One of these sits at each end of a wound rotor core and keeps the end turns off the iron and the shaft. The winding carries up to 90 V. Distances are from the end of the core.

- Core: 50 mm across, 13 slots from radius 14.6 to 23.3 mm, with parallel 3 mm teeth between them. The slots are skewed by one pitch, 27.7 degrees, over the core's 84 mm.
- Slot liners, 0.05 mm clear of the slots' walls, stand 3 mm out of the core along the skew and must pass through.
- Coil head: from 3 to 16 mm, up to 22.3 mm in radius, wound tightly against the part.
- Inside it, 19 mm across: at the front a shaft collar 20 mm long, at the rear a ring 8 mm long.
- At the front, a bearing begins at 20 mm; at the rear, the commutator at 20.3 mm.
- Coil heads reach about 150 °C.
- The same part should serve both ends.
- 4,000 a year.

Two surfaces need cover, so the part is a star and a sleeve in one. The star is 2 mm thick and lies on the teeth. Its gaps follow the slots with 0.1 mm of play, and the liners are to pass through and stand 1 mm above it. The gaps are straight, while the skew carries the liners 0.26 mm sideways through the star at its rim. With the star turned to share this, 0.13 mm to each side, the 0.15 mm between liner and gap leaves 0.02 mm. That is too little: the sleeve's play lets the star sit 0.1 mm off centre on the collar and 0.22 mm on the ring, so liners can catch on it. The gaps' play must grow from 0.1 to 0.4 mm. Of the 0.45 mm then beside each liner, skew and ring take 0.35 mm, which leaves 0.1 mm for the moulding. The star's arms narrow from 2.8 to 2.2 mm, but the liners still stand 3 mm high between the wire and the teeth's edges. The sleeve is 19 mm long, so it reaches 3 mm past the coil head and still stops 1 mm short of the bearing. Its bore narrows to 19.2 mm, which centres it on the 19 mm collar; on the shorter ring it has about 0.4 mm of play.

At 150 °C under winding pressure, common nylon would creep. PPS with 40% glass keeps its shape, and it moulds well at a wall of about 1.5 mm.

The mould parts at the flat face. The sleeve has 1 degree of draft outside and 0.6 inside. Since the slots are symmetrical, the part turned over fits the other end, where it stops 1.3 mm short of the commutator.

The part in CadQuery (millimetres):

```python
"""End insulator. A star that covers the teeth and lets the liners through, and a sleeve that keeps the coil head off the shaft."""

from math import cos, radians, tan
import cadquery as cq

COLLAR_D, COLLAR_L = 19, 20  # the front bearing's shoulder, and the stack's
SLOTS = 13
TOOTH_W = 3
SLOT_ROOT_R = 14.6
SLOT_TOP_R = 23.3
SLOT_CORNER_R = 0.9
INSULATOR_T, INSULATOR_D, INSULATOR_PLAY = 2, 44.4, 0.1
INSULATOR_L, SLEEVE_D, SLEEVE_BORE = COLLAR_L - 1, 22, COLLAR_D + 0.2  # the sleeve stands 3 past the coil head


def slope(length, angle):
    return length * tan(radians(angle))


def slot(length, inset=0.0):
    """The slot that lies along +X, made smaller all round by inset."""
    half_pitch, root, top = radians(180 / SLOTS), SLOT_ROOT_R + inset, SLOT_TOP_R - inset
    flank = lambda x: x * tan(half_pitch) - (TOOTH_W / 2 + inset) / cos(half_pitch)
    corners = [(root, -flank(root)), (top, -flank(top)), (top, flank(top)), (root, flank(root))]
    return cq.Workplane("XY").polyline(corners).close().extrude(length).edges("|Z").fillet(SLOT_CORNER_R - inset)


insulator = cq.Workplane("XY").circle(INSULATOR_D / 2).extrude(INSULATOR_T)
opening = slot(INSULATOR_T, -INSULATOR_PLAY)
for i in range(SLOTS):
    insulator = insulator.cut(opening.rotate((0, 0, 0), (0, 0, 1), i * 360 / SLOTS))

sleeve = cq.Solid.makeCone(SLEEVE_D / 2 + slope(INSULATOR_L, 1), SLEEVE_D / 2, INSULATOR_L)
bore = cq.Solid.makeCone(SLEEVE_BORE / 2 + slope(INSULATOR_L, 0.6), SLEEVE_BORE / 2, INSULATOR_L)

result = insulator.union(cq.Workplane(obj=sleeve)).cut(cq.Workplane(obj=bore))
```
